When a breaker's contacts part, the arc has to leave the moving contact and travel up into a stack of steel plates. This conductor is its path on the rail side. It is joined to the lower terminal.

Positions are (mm before the rail's face, mm above the rail's centre).
- Terminal bar: a flat top at height −22.8, from 16.5 to 25 before the rail, 7.4 wide.
- Moving contact's end when open: (22.4, −21.4), at the terminal's potential.
- Fixed contact: a nose of 2 radius about (20.5, −9.0); keep at least 5.5 away from it.
- Plate stack: last plate's face at 4.7, heights 1.5 to 17.5.
- Insulating wall towards the rail: its face at 2.55.
- Ceramic side walls 8.4 apart.
- Short-circuit current for a few milliseconds, from a 25 kA supply.
- 600,000 a year.

The arc's foot needs an unbroken, well-conducting surface from the open contact to the plates, so this is one strip of ETP copper, 8 wide and 1 thick. It leaves 0.2 mm to each ceramic wall.

The lower leg lies flat on the terminal bar, where it can be brazed, and its top stands about half a millimetre under the open contact's end, a short jump for the arc. From there the strip climbs steeply past the fixed contact at 5.8 mm, then leans back and ends upright beside the last plate, 1.1 mm from it and up to height 16. The gap to the fixed side therefore widens as the arc climbs, which stretches it.

Three bends with an inside radius of 1 mm, one thickness, suit a multi-slide machine. The single width means no side trimming and no waste but the cut.

CAD program (FreeCAD, mm):

```python
"""Arc runner. Y runs from the rail's face and is negative before it, Z from the rail's centre upward, X from the middle of the strip's width."""

import math

import FreeCAD as App
import Part
from FreeCAD import Vector

HORN_T, HORN_W = 1, 8
RUNNER = [(-3.1, 16), (-3.1, 1), (-11.3, -5), (-14.8, -22.3), (-24, -22.3)]


def left(direction):
    """The unit vector to the left of a direction in the YZ plane."""
    return Vector(1, 0, 0).cross(direction).normalize()


def side(points, radius, offset):
    """The edges of a line with rounded corners, moved to its left by the offset."""
    edges = []
    last = points[0] + left(points[1] - points[0]) * offset
    for before, corner, after in zip(points, points[1:], points[2:]):
        a = (corner - before).normalize()
        b = (after - corner).normalize()
        half = a.getAngle(b) / 2
        setback = radius * math.tan(half)
        start = corner - a * setback + left(a) * offset
        middle = corner + (b - a).normalize() * (radius / math.cos(half) - radius) + left(a + b) * offset
        end = corner + b * setback + left(b) * offset
        edges.append(Part.LineSegment(last, start).toShape())
        edges.append(Part.Arc(start, middle, end).toShape())
        last = end
    finish = points[-1] + left(points[-1] - points[-2]) * offset
    edges.append(Part.LineSegment(last, finish).toShape())
    return edges


def strip(path, thickness, width, radius):
    """Feature: a strip bent along its middle line, with that radius inside the bends."""
    points = [Vector(-width / 2, y, z) for y, z in path]
    edges = side(points, radius + thickness / 2, thickness / 2)
    edges += side(points, radius + thickness / 2, -thickness / 2)
    for point, direction in ((points[0], points[1] - points[0]), (points[-1], points[-1] - points[-2])):
        across = left(direction) * (thickness / 2)
        edges.append(Part.LineSegment(point - across, point + across).toShape())
    profile = Part.Face(Part.Wire(Part.sortEdges(edges)[0]))
    return profile.extrude(Vector(width, 0, 0))


result = strip(RUNNER, HORN_T, HORN_W, HORN_T)
Part.show(result)
```
